Each leg of a pallet jack's chassis has two upright side rails, 154 mm apart. This is the outer one; 400 a year. Datum: the floor, and y = 0 at the heel, positive toward the body.

- Castors at y = -1640 and 175; the leg's end plate needs the rail to y = -1602.
- A driven wheel at y = -810 lifts the leg with 2.7 kN, shared by both rails. Its swing arm passes this on mainly through a plunger at y = -670.
- Bushes of 23 mm for pivots at (y, z) = (-215, 72), (-1545, 72), (-415, 70) and (-480, 60).
- The lowered fork's underside is at z = 93.
- The deck's underside is at z = 110. The deck is cut away beside the rail from y = 11 to 50.
- A sensor hoop screws on outside with M8 at y = 22, z = 85 and 235.
- M4 screws at (-264, 58), (-21, 58), (-1400, 31) and (-1588, 40).
- A driver must reach the other rail's screws at y = -915, -710 and -580, z = 62.
- 3% ramp crests stand 13.6 mm high midway between the castors.

One plate can take in every interface here, so the rail is a single laser-cut profile of 8 mm S355, and nothing is welded on for the hoop.

Its top runs at 90 mm, 3 mm under the lowered fork. Its lower edge is at 12 mm near the ends and rises to 20 mm between y = -1340 and -300, where a crest comes closest. That leaves 70 mm of depth at the wheel. The wheel's push bends the leg most at the plunger, with 2.7 kN × 985 / 1815 × 970 mm = 1.42 kNm. Half of it on 6533 mm³ gives 109 MPa.

At the heel a tower rises through the deck's cut-out to 255 mm and takes the upper hoop screw, 150 mm above the lower one. Behind it the rail steps down to 110 mm and carries the deck.

The four bush seats are reamed in line with the other rail after welding, when the plate has stopped moving. Three 10 mm holes let a driver through to the far screws.

CAD program (build123d, mm):

```python
"""Outer rail. Its tower carries the hoop."""

from build123d import *

CLEARANCE = 12
HOOP_Y = 22
HOOP_BOLTS = (85, 235)
RAIL_T = 8
RAIL_TOP = 90
RAIL_TIP = -1602
RAIL_END = 230
DECK_FROM = 11
DECK_UNDER = 110
TOWER_TO = 50
TOWER_TOP = 255
BULKHEADS = (-443, -1340)
BELLY, BELLY_FROM, BELLY_TO, BELLY_RUN = 20, BULKHEADS[1], -300, 200  # the rails rise between the castors, where the crest of a 3% ramp stands 13.7 high
CLIP_Z = 52
CLIP_YS = (-915, -710, -580)
CLIP_TAB = 10
TIP_CLIP = (-1400, 41)
SPLITTER_AT, SPLITTER_SIZE, ACCESS_D = (-1588, 52), (24, 12, 12), 10
DUCT_FROM = -272
DUCT_TO = -13
DUCT_TAB = 16
DUCT_SCREW_Z = 58
DUCT_SCREWS = [(DUCT_FROM + DUCT_TAB / 2, DUCT_SCREW_Z), (DUCT_TO - DUCT_TAB / 2, DUCT_SCREW_Z)]
INNER_SCREWS = [(y, CLIP_Z + CLIP_TAB) for y in CLIP_YS]  # (y, z) of the M4 threads in the other rail; this one has access holes there
TIP_CLIP_SCREW, SPLITTER_SCREW = (TIP_CLIP[0], TIP_CLIP[1] - CLIP_TAB), (SPLITTER_AT[0], SPLITTER_AT[1] - SPLITTER_SIZE[1])
OUTER_SCREWS = [*DUCT_SCREWS, TIP_CLIP_SCREW, SPLITTER_SCREW]
PIVOT_Z = 72
PIVOTS = (-215, -1545)
BUSH_D = 23
ANCHOR_Y, ANCHOR_Z = -415, 70
ARM_Y = -480
ARM_Z = 60


def outline(*corners):
    """A flat shape through corners (x, y) or (x, y, radius)."""
    with BuildSketch() as shape:
        Polygon(*[c[:2] for c in corners], align=None)
        for x, y, radius in (c for c in corners if len(c) == 3):
            fillet(shape.vertices().sort_by_distance((x, y, 0))[0], radius)
    return shape.sketch


def holes(d, points):
    """Round holes in the open sketch."""
    with Locations(*points):
        Circle(d / 2, mode=Mode.SUBTRACT)


RAIL_SEATS = [*[(y, PIVOT_Z) for y in PIVOTS], (ANCHOR_Y, ANCHOR_Z), (ARM_Y, ARM_Z)]
rear_corners = [(RAIL_END, CLEARANCE, 6), (RAIL_END, DECK_UNDER), (TOWER_TO, DECK_UNDER), (TOWER_TO, TOWER_TOP, 6), (DECK_FROM, TOWER_TOP, 6)]
threads = {8: [(HOOP_Y, z) for z in HOOP_BOLTS], 4: OUTER_SCREWS}
facing = INNER_SCREWS

with BuildPart() as part:
    with BuildSketch(Plane.YZ):
        add(outline((DECK_FROM, RAIL_TOP, 2), (RAIL_TIP, RAIL_TOP, 6), (RAIL_TIP, CLEARANCE, 20),
                    (BELLY_FROM - BELLY_RUN, CLEARANCE), (BELLY_FROM, BELLY), (BELLY_TO, BELLY), (BELLY_TO + BELLY_RUN, CLEARANCE), *rear_corners))
        holes(BUSH_D, RAIL_SEATS)
        holes(ACCESS_D, facing)
        for d, places in threads.items():
            holes(d, places)
    extrude(amount=RAIL_T / 2, both=True)

result = part.part
```
